Two loose pistons push this rack to and fro, and it turns the output pinion of a rotary actuator. Datum: pinion axis at mid-width of the rack; x toward the piston bore, y along it, z along the pinion.

The pinion has 17 teeth, module 1, 20°, with a tooth gap facing +x at mid-stroke. The bore is 32 mm, centred at x 17. Pistons press on the ends with 804 N; travel is ±14.1 mm. Their inner faces must stay beyond y ±23.5 mm, and the rack's ends within y ±54.6 mm, at full travel.

A washer on the pinion lies at z −10.15 mm, a cam at z +12.15 mm. Two sliding pads, 26 × 18 mm, sit on the back at x 29, y ±25, each with two 2.8 mm pegs, 2.5 mm long and 18 mm apart along y. Two magnets, 6 × 5 mm, belong at y ±6 with their outer faces at x 32. The shaft is slid into mesh along z. We build 1,500 a year.

Tooth load and wear call for steel: 42CrMo4 flat bar, milled, with the teeth induction hardened. At 804 N the root stress is about 804 / (18 × 1 × 0.48) = 93 MPa.

The rack is 78 mm long. At full travel its trailing end stands at 24.9 mm, outside the 23.5 mm limit, and its leading end at 53.1 mm.

It is 18 mm wide, which leaves 1.15 mm to the washer. The back corners lie 15 mm from the bore's axis, so they clear the wall by 1 mm.

An even number of gaps, 24, puts a tooth at the middle, where the pinion shows a gap. One edge of the teeth has a 1 mm chamfer to help the shaft into mesh, and a drilled mark shows the middle.

The back has four 3 mm peg holes, 3.5 mm deep, and two 6.2 mm magnet pockets, 2 mm deep.

The model, in FreeCAD:

```python
"""Drive rack."""

from math import pi, radians, tan
import FreeCAD as App
import Part
from FreeCAD import Vector

MODULE, TEETH = 1, 17
PRESSURE_ANGLE, BACKLASH = 20, 0.08  # off each member's teeth
PITCH_R, TOOTH_PITCH = MODULE * TEETH / 2, pi * MODULE
RACK_TIP_X, RACK_ROOT_X = PITCH_R - MODULE, PITCH_R + 1.25 * MODULE
LEAD_IN = 0.4
RACK_L, RACK_W, RACK_BACK_X, RACK_GAPS = 78, 18, 29, 24
PAD_Y = 25
PEG_D = 3
PEG_SPAN = 18
PEG_HOLE_DEPTH = 3.5
MAGNET_D = 6
MAGNET_SINK = 2
MAGNET_Y = 6
MAGNET_POCKET_D = MAGNET_D + 0.2
MARK_D = 2
MARK_DEPTH = 0.6
RACK_MARK_X = 16
TOOTH_LEAD = 1  # on the ends of the teeth that slide into mesh
PEG_HOLES = [i * PAD_Y + j * PEG_SPAN / 2 for i in (-1, 1) for j in (-1, 1)]


def sink(point, normal, d, depth):
    """A flat-bottomed hole at a point on the face with that outward normal."""
    return Part.makeCylinder(d / 2, depth, point, -normal)


def lead_in(point, normal, d, depth=LEAD_IN, angle=45):
    """A chamfer on the mouth of the hole at a point on the face with that outward normal."""
    return Part.makeCone(d / 2 + depth * tan(radians(angle)), d / 2, depth, point, -normal)


def rack_gaps(count, side):
    """The gaps of a rack on that side of the pinion, centred on it."""
    def half(x):
        return (TOOTH_PITCH / 2 + BACKLASH) / 2 + (PITCH_R - x) * tan(radians(PRESSURE_ANGLE))

    mouth = RACK_TIP_X - 0.2
    corners = [(mouth, -half(mouth)), (RACK_ROOT_X, -half(RACK_ROOT_X)), (RACK_ROOT_X, half(RACK_ROOT_X)), (mouth, half(mouth))]
    points = [Vector(side * x, side * y, 0) for x, y in corners]
    gap = Part.Face(Part.makePolygon(points + points[:1]))
    return [gap.translated(Vector(0, (i - (count - 1) / 2) * TOOTH_PITCH, 0)) for i in range(count)]


rack = Part.makeBox(RACK_BACK_X - RACK_TIP_X, RACK_L, RACK_W, Vector(RACK_TIP_X, -RACK_L / 2, -RACK_W / 2))
lead_edges = [
    e for e in rack.Edges
    if abs(e.CenterOfMass.x - RACK_TIP_X) < 1e-4 and abs(e.CenterOfMass.z + RACK_W / 2) < 1e-4
]
rack = rack.makeChamfer(TOOTH_LEAD, lead_edges)

rack = rack.cut([
    gap.translated(Vector(0, 0, -RACK_W)).extrude(Vector(0, 0, 2 * RACK_W))
    for gap in rack_gaps(RACK_GAPS, 1)
])

back, top = Vector(1, 0, 0), Vector(0, 0, 1)
pegs = [Vector(RACK_BACK_X, y, 0) for y in PEG_HOLES]
rack = rack.cut([sink(p, back, PEG_D, PEG_HOLE_DEPTH) for p in pegs])
rack = rack.cut([lead_in(p, back, PEG_D) for p in pegs])
rack = rack.cut([sink(Vector(RACK_BACK_X, y, 0), back, MAGNET_POCKET_D, MAGNET_SINK) for y in (-MAGNET_Y, MAGNET_Y)])
rack = rack.cut(sink(Vector(RACK_MARK_X, 0, RACK_W / 2), top, MARK_D, MARK_DEPTH))

result = rack
Part.show(result)
```
